Two posts, 18 mm apart inside, carry the rocking beam of a model oil pump. Sizes in mm; datum is the middle of the foot, on the deck.

- A 2 mm pivot rod crosses at height 131, pushed in by hand.
- Below the foot are 5 mm of sheet, with slots 3.9 x 2.4 at x -10, 0 and 10. 2.3 screws come up at x ±5.25 and reach 5 mm above the deck.
- A cross piece 2.5 thick joins the posts at x -5.5, with tabs 8 high at heights 24, 54 and 84. It backs the post up to height 113.5.
- A shelf's tab, 5 wide and 2.5 thick, enters at x 2.5, height 97.75.
- Loads at the pivot: 10 N sideways, 26 N down. The foot may be pulled with 64 N.
- All joints hold without glue.
- 40,000 a year.

Sideways load decides this post, and the cross piece takes most of it. Only the top 17.5 mm is free: 10 N there is 175 N·mm, and 2.5 mm plywood, 15.9 mm wide at that height, sees about 11 MPa. Laser cutting makes the outline and all the slots together.

The post tapers from 24 mm at the foot to a round top of 7.3 mm radius about the pivot. The wide foot makes room for three 4 mm tabs with two screws between them. The tabs are 5 mm long, to fill both sheets below.

Each screw cuts its thread in the flanks of a slit, 1.5 mm wide and 5.5 mm deep, so there is no nut to lose. The holding power under 64 N needs a test.

Slots for cross piece and shelf are 0.1 mm under their tabs, and the rod's hole is 2.1 mm. A further slot, 7 x 2.5 mm at height 45, is unused.

The model, in FreeCAD:

```python
"""Post, lying flat: its height runs along y from the foot at y = 0, and its thickness from z = 0 to PLY.

Constants that end in _X or _Z are places in the whole model, whose origin lies 42 below the deck and at x 8 from the middle of the foot.
"""

import math
import FreeCAD as App
import Part
from FreeCAD import Vector

PLY = 2.5  # as gauged: each batch, 2.3 to 2.7 thick, is cut to its own figure, and a kit comes from one batch
GRIP = 0.1  # a slot is this much smaller than the tab that is pressed into it
SLOT_W = PLY - GRIP  # slots follow the sheet; the kerf and the rod's hole never do
SLIT_W = 1.5
FOOT_TAB = 4  # three under a post
FOOT_PITCH = 10.5  # between the two screws of a foot
DECK_Z = 42
PIVOT_X, PIVOT_Z = -8, 173
ROD_HOLE = 2.1  # a rod is pushed through it, and its collars keep it there
POST_FOOT, POST_TOP_R = 24, 7.3
POST_TAB_PITCH = (POST_FOOT - FOOT_TAB) / 2
POST_SLIT_DEPTH = 5.5
POST_SLOT_W, POST_SLOT_Z = 7, 87
BRACE_X = -13.5
BRACE_TABS, BRACE_TAB, BRACE_TAB_PITCH, BRACE_TAB_MID = 3, 8, 30, 54  # a side, measured from the deck
SHELF_Z = 141  # its upper face
SHELF_TAB_X = -5.5
SHELF_TAB = 5


def swung(x, z, length, angle):
    """The point that lies length from (x, z), at angle above the x axis."""
    return x + length * math.cos(math.radians(angle)), z + length * math.sin(math.radians(angle))


def tab(width, sheets=1):
    """A tab that stands on y = 0 and passes through so many sheets, with a lead-in at its corners."""
    w, h, c = width / 2, sheets * PLY, 0.3
    points = [(-w, 0), (w, 0), (w, h - c), (w - c, h), (-w + c, h), (-w, h - c), (-w, 0)]
    outline = Part.makePolygon([Vector(px, py, 0) for px, py in points])
    return Part.Face(outline).extrude(Vector(0, 0, PLY))


def slot(x, y, width, length):
    """A cutter through the sheet, width along x and length along y, with its middle at (x, y)."""
    return Part.makeBox(width, length, PLY, Vector(x - width / 2, y - length / 2, 0))


height = PIVOT_Z - DECK_Z
lean = math.degrees(math.atan2(POST_FOOT / 2, height) - math.asin(POST_TOP_R / math.hypot(POST_FOOT / 2, height)))
x, y = swung(0, height, POST_TOP_R, lean)

sides = Part.makePolygon([
    Vector(-x, y, 0),
    Vector(-POST_FOOT / 2, 0, 0),
    Vector(POST_FOOT / 2, 0, 0),
    Vector(x, y, 0),
])
top = Part.Arc(Vector(x, y, 0), Vector(0, height + POST_TOP_R, 0), Vector(-x, y, 0)).toShape()
post = Part.Face(Part.Wire(sides.Edges + [top])).extrude(Vector(0, 0, PLY))

foot_tab = tab(FOOT_TAB, sheets=2).rotated(Vector(0, 0, 0), Vector(0, 0, 1), 180)
post = post.multiFuse([foot_tab.translated(Vector(i * POST_TAB_PITCH, 0, 0)) for i in (-1, 0, 1)])

cuts = [slot(side * FOOT_PITCH / 2, 0, SLIT_W, 2 * POST_SLIT_DEPTH) for side in (-1, 1)]
cuts.append(Part.makeCylinder(ROD_HOLE / 2, PLY, Vector(0, height, 0)))
cuts.append(slot(SHELF_TAB_X - PIVOT_X, SHELF_Z - PLY / 2 - DECK_Z, SHELF_TAB - GRIP, SLOT_W))
for i in range(BRACE_TABS):
    brace_y = BRACE_TAB_MID + (i - (BRACE_TABS - 1) / 2) * BRACE_TAB_PITCH
    cuts.append(slot(BRACE_X - PIVOT_X, brace_y, SLOT_W, BRACE_TAB - GRIP))
cuts.append(slot(0, POST_SLOT_Z - DECK_Z, POST_SLOT_W, PLY))

result = post.cut(cuts).removeSplitter()
Part.show(result)
```
